Slotted optical sensors on the side of a linear axis report its home position and both limits. A flag on the moving carriage has to interrupt them. Measure x from the carriage's middle, y outward from the body's side, z downward from the carriage's underside (mm).

- Carriage threads: M3 at x ±5.5, y 19.3, in the underside.
- Sensor slots: 5 wide, centred at y 6.7, open at z 2.3, floor at z 11.3.
- With the carriage on its buffers, the limit sensor's beam is at x −1 at one end and x +1 at the other.
- A limit must trip at least 7.5 before the buffer, but not yet at 11.
- The home sensor is 26 from one limit; the two must never be covered together.
- 500 mm/s, light dust.
- 300 a year.

The threads point downward and the slots open upward, so the flag needs a level foot and an upright tongue. One bend in 1.5 mm stainless 304 gives both. The blank is cut by laser, which needs no tool for 300 pieces.

Length sets the switching point. At 22 mm the flag reaches 11 mm either side of the carriage's middle and trips each limit 10 mm before the buffer. It is also shorter than the 26 mm between limit and home, so it never covers both.

The tongue reaches 9.5 mm down, which puts 7.2 mm of it in the slot and leaves 1.8 mm to the floor. It runs in the slot's middle with 1.75 mm on each side. The foot is 19 mm wide and passes 0.8 mm over the sensors. Its holes begin more than 11 mm from the corner, well clear of the bend.

CAD program (CadQuery, mm):

```python
"""Column flag, drawn upside down, with its tongue upward.

z = 0 lies on the carriage's underside; y = 0 is the tongue's face toward the body, 5.95 outward from the body's side.
"""

import cadquery as cq

CLEARANCE = {3: 3.4, 4: 4.5, 5: 5.5, 6: 6.6, 8: 9}
SENSOR_WIDE = 13.4
SHEET = 1.5
COLUMN_HALF = 68
STRIP_Y = 87.3
SIDES = -1, 1

flag_y = COLUMN_HALF + SENSOR_WIDE / 2 - SHEET / 2  # in the middle of the sensors' slots

long = 22
hole_x = 5.5
foot = 19
high = 9.5
wall = SHEET

section = (
    cq.Workplane("YZ")
    .moveTo(foot, 0)
    .lineTo(foot, wall)
    .lineTo(2 * wall, wall)
    .tangentArcPoint((wall, 2 * wall), relative=False)
    .lineTo(wall, high)
    .lineTo(0, high)
    .lineTo(0, 2 * wall)
    .tangentArcPoint((2 * wall, 0), relative=False)
    .close()
)

screws = (
    cq.Workplane("XY")
    .pushPoints([(side * hole_x, STRIP_Y - flag_y) for side in SIDES])
    .circle(CLEARANCE[3] / 2)
    .extrude(wall)
)

result = section.extrude(long / 2, both=True).cut(screws)
```
